At both ends of a robot's two spring balancers an eye rocks on a fixed pin, and something must hold the eye's sealed roller bearing on that pin and keep dirt out of the open side. Taking the bearing's outer face as zero, the pin ends 0.5 mm below it with an M12 thread 29 mm deep, the inner ring (50 mm bore, about 59 mm over its side face) must be clamped, and the outer ring moves with the eye, whose 80 mm bore runs on to a face at 18 mm. That makes 1,200 a year, in foundry dust, with nothing allowed to rub as the eye rocks.

Clamping and covering need two diameters, so the cap is a stepped round, turned from C45 and blackened.

Its 60 mm foot reaches down the eye's bore and presses on the inner ring only, with 10 mm of air round it. Since the pin ends 0.5 mm short, the screw's pull goes into the ring and not into the pin's end.

The head is 84 mm across and starts at 19 mm. It covers the chamfered 80 mm mouth by about 1.5 mm all round and stays 1 mm off the moving face. That gap is a shield, not a seal, which is enough in front of a sealed bearing.

A 19.5 mm counterbore, 13 mm deep, sinks the M12 head 1 mm below the surface. The 15 mm left under it let a 40 mm screw reach 24.5 mm into the pin.

CAD program (build123d, mm):

```python
"""Eye cap. Z runs outward along the pin from the robot's middle plane, so the bearing's outer face, the brief's zero, lies at 410."""

import math
from typing import NamedTuple
from build123d import *

BALANCER_Y = 390
LEAD = 0.5  # lead-in chamfer


def half_section(points):
    """A closed outline (radius, height), ready to be revolved about Z."""
    return Face(Wire.make_polygon([(r, 0, z) for r, z in points]))


def contour(steps, way=1, lead=LEAD):
    """Points (radius, height) of a stepped outside (way 1) or bore (way -1), its standing corners chamfered, but for screw holes.
    steps: the first height, then (diameter, height that it runs to), with a second diameter on a cone."""
    z, points, runs = steps[0], [], steps[1:]
    for k, (d, top, *cone) in enumerate(runs):
        stands = lambda j: lead and d > 19.5 * (way < 0) and not cone and (not 0 <= j < len(runs) or way * (d - runs[j][0]) > 4 * lead)
        r = d / 2
        points += [(r - way * lead, z), (r, z + lead)] if stands(k - 1) else [(r, z)]
        points += [(r, top - lead), (r - way * lead, top)] if stands(k + 1) else [(cone[0] / 2 if cone else r, top)]
        z = top
    return [p for k, p in enumerate(points) if k == 0 or math.dist(p, points[k - 1]) > 1e-6]


def spun(steps, way=1, lead=LEAD):
    """The half sections between the axis and a stepped contour."""
    runs = [[]]
    for r, z in contour(steps, way, lead):
        runs[-1].append((r, z)) if r else runs.append([])
    return [half_section([(0, run[0][1]), *run, (0, run[-1][1])]) for run in runs if run]


class Round(NamedTuple):
    """A turned piece: its outside, its bore, and what is cut into it afterwards."""
    outside: tuple
    inside: tuple = ()
    cuts: tuple = ()


EYE_BEARING = 40
EYE_OUT = BALANCER_Y + EYE_BEARING / 2
EYE_CAP = Round((EYE_OUT, (60, 429), (84, 438)), (EYE_OUT, (13.5, 425), (19.5, 438)))
piece = EYE_CAP

with BuildPart() as part:
    revolve(spun(piece.outside), Axis.Z)
    if piece.inside:
        revolve(spun(piece.inside, -1), Axis.Z, mode=Mode.SUBTRACT)
    for feature in piece.cuts:
        feature.cut()

result = part.part
```
